This piece moves one finger joint of an air-driven therapy glove: pressure curls the joint, suction straightens it. Datum: the joint's hinge line, which lies in the cloth on the finger's back.

- The air line's axis runs 13 mm above the hinge. The cloth is 11 mm below that axis and carries sewing flanges 1 mm thick.
- The joint goes from straight to 45° and rests at 25°.
- A clip 7 mm long and 13.8 mm wide inside grips the line on each side. At rest, the clips' middles are 11.4 mm from the point where the two straight axes cross.
- It joins its neighbours inside the clips by airtight laps, 12.6 mm across and 4 mm long: a socket behind, a spigot in front.
- Air: +80 and −60 kPa. The joint needs 0.07 N m both ways.
- Quantity: 510,000 a year.

Torque is pressure times area times 13 mm. Crests of 18 mm clear the sewing flanges by about 1 mm. With 12.4 mm valleys the mean area at mid-wall is 167 mm², which gives 0.17 N m at 80 kPa and 0.13 at −60 kPa. The folds' stiffness takes part of that, so the margin over 0.07 must be tested.

I mould the four folds to the resting curve of 25°. From there they shorten by about 5.5 mm and lengthen by about 4.2 mm, instead of stretching 9.7 mm one way. Straight, 10 mm remains for four crests of 1.4 mm, so they stay apart.

The material is soft TPU with a 0.6 mm wall, injected round a curved, ribbed core. The inner crests are 16.8 mm and the bore 11.2 mm, so the piece stretches by half as air puffs it off. The necks are thickened to 14 mm outside for the clips and the laps.

CAD program (CadQuery, mm):

```python
"""Knuckle bellows. One group of folds, moulded to the curve of a resting finger.

The origin is on the air line's axis, in the middle of the rear clip. +Y points toward the fingertip, +Z away from the finger.
The hinge line runs along X through y = 8.5, z = -13.
"""

import math
import cadquery as cq

PITCH = 22.5
CLIP_L = 7
FOLDS = 4
CREST_D, VALLEY_D, CREST_LAND, VALLEY_LAND = 18, 12.4, 1.4, 0.7
BELLOWS_WALL = 0.6  # TPU of 80 Shore A
NECK_D, LAP_D, LAP_L, LAP_PLAY = 14, 12.6, 4, 0.04  # a chain is welded to one tube at the laps in its necks
REST = 25  # degrees by which a knuckle's folds are bent at rest
FOLD_L = PITCH - CLIP_L
FOLD_R = FOLD_L / math.radians(REST)


def chain_plane(s):
    """The plane across a knuckle's bellows, s along it from the middle of its first clip."""
    run = min(max(s - CLIP_L / 2, 0), FOLD_L)
    bend = cq.Location((0, CLIP_L / 2, -FOLD_R), (1, 0, 0), -REST * run / FOLD_L)
    return cq.Plane(bend * cq.Location((0, s - CLIP_L / 2 - run, FOLD_R), (1, 0, 0), -90))


def bellows_rings(wall=0, past=0):
    """(s, shift along the axis, radius) of the skin, or of the inside of that wall."""
    step, root, crest, tip, valley = FOLD_L / FOLDS, VALLEY_D / 2 - wall, CREST_D / 2 - wall, CREST_LAND / 2, VALLEY_LAND / 2
    lean = math.atan((step / 2 - tip - valley) * (1 - CREST_D / 2 / FOLD_R) / (CREST_D - VALLEY_D) * 2)  # of the steepest flanks, inside a knuckle's curve
    shift = wall * (1 - math.sin(lean)) / math.cos(lean)
    shoulder, neck = (LAP_L / 2, root) if wall else (-LAP_L / 2, NECK_D / 2)
    start = CLIP_L / 2
    rings = [(shoulder, 0, neck)]
    rings += [] if wall else [(start - 0.3, 0, neck)]
    for s in (start + k * step for k in range(FOLDS)):
        rings += [(s + valley, shift, root), (s + step / 2 - tip, shift, crest), (s + step / 2 + tip, -shift, crest), (s + step - valley, -shift, root)]
    rings += [] if wall else [(start + FOLD_L + 0.3, 0, neck)]
    return rings + [(PITCH + shoulder + past, 0, neck)]


def lap_spigot():
    """The inner half of a welded lap, along +Z from z = 0, not yet bored. It slips into the next socket, up to its shoulder."""
    return cq.Workplane("XY").circle((LAP_D - LAP_PLAY) / 2).extrude(LAP_L).faces(">Z").edges().chamfer(0.3)


def bellows_form(wall=0, past=0):
    rings = bellows_rings(wall, past)
    wires = [cq.Workplane(chain_plane(s)).workplane(offset=shift).circle(r).val() for s, shift, r in rings]
    form = cq.Workplane(obj=cq.Solid.makeLoft(wires, True))
    if wall:
        lap = cq.Workplane(chain_plane(LAP_L / 2)).circle(LAP_D / 2).extrude(-(LAP_L + past))
    else:
        lap = cq.Workplane(obj=lap_spigot().val().moved(chain_plane(rings[-1][0]).location))
    return form.union(lap)


result = bellows_form().cut(bellows_form(BELLOWS_WALL, 1))
```
